The arm of an underwater vehicle swings about an upright 20 mm pin, and two of these plates, one high and one low in the swinging yoke, carry it on flanged bushes 25 mm outside with 34 mm flanges. From the pin's axis (x ahead, y to port), each is welded to an upright wall whose rear face lies at x 87 from y −138 to 18, and to a 32 mm tube round the pin; two 6 mm hoses and a 5 mm lead rise by that face within 13 mm of y −60. The pin loads the upper plate with up to 14 kN, in sea water, and 24 plates are made a year.

Both plates can be the same piece, laser-cut from 12 mm 6061-T6 and welded into the yoke. The bush seats are reamed afterwards, in line through the whole weldment, because welding would pull separately bored seats out of line. A hole cut at the finished 25 mm would leave nothing to ream, so the laser cuts it at 23 mm, which leaves 1 mm a side to bore in line and ream to 25 mm.

The pin's 14 kN on a seat of 25 × 12 mm gives 47 MPa of bearing pressure. The plate is rounded behind the pin at a radius of 28 mm, which leaves at least 10 mm of metal round the seat and covers the bush's flange.

From there the outline widens to the wall's full 156 mm, so the load spreads along the weld. A notch 64 mm wide and 28 mm deep in the front edge lets the hoses rise, with room to move as the arm swings. Two lands of 46 mm remain for the weld, one on each side.

The part in build123d (millimetres):

```python
"""Yoke deck. x runs ahead from the slew axis."""

from build123d import *

CUT = Mode.SUBTRACT
arm_offset = 60
plate_t = 12
link_half = 78
bush_d = 25
bore_stock = 1  # a side, to bore in line and ream to bush_d once the yoke is welded
yoke_back = 87


def holes(points, d):
    """Round holes in the current sketch."""
    with Locations(*points):
        Circle(d / 2, mode=CUT)


yoke_near, yoke_far = link_half - arm_offset, -link_half - arm_offset

with BuildPart() as plate:
    with BuildSketch() as plan:
        Polygon((yoke_back, yoke_far), (yoke_back, yoke_near), (45, 28), (-45, 28), (yoke_back - 30, yoke_far), align=None)
        fillet(plan.vertices().sort_by(Axis.X)[0], 28)
        with Locations((yoke_back, -arm_offset)):
            RectangleRounded(56, 64, 20, mode=CUT)
        holes([(0, 0)], bush_d - 2 * bore_stock)
    extrude(amount=plate_t)

result = plate.part
```
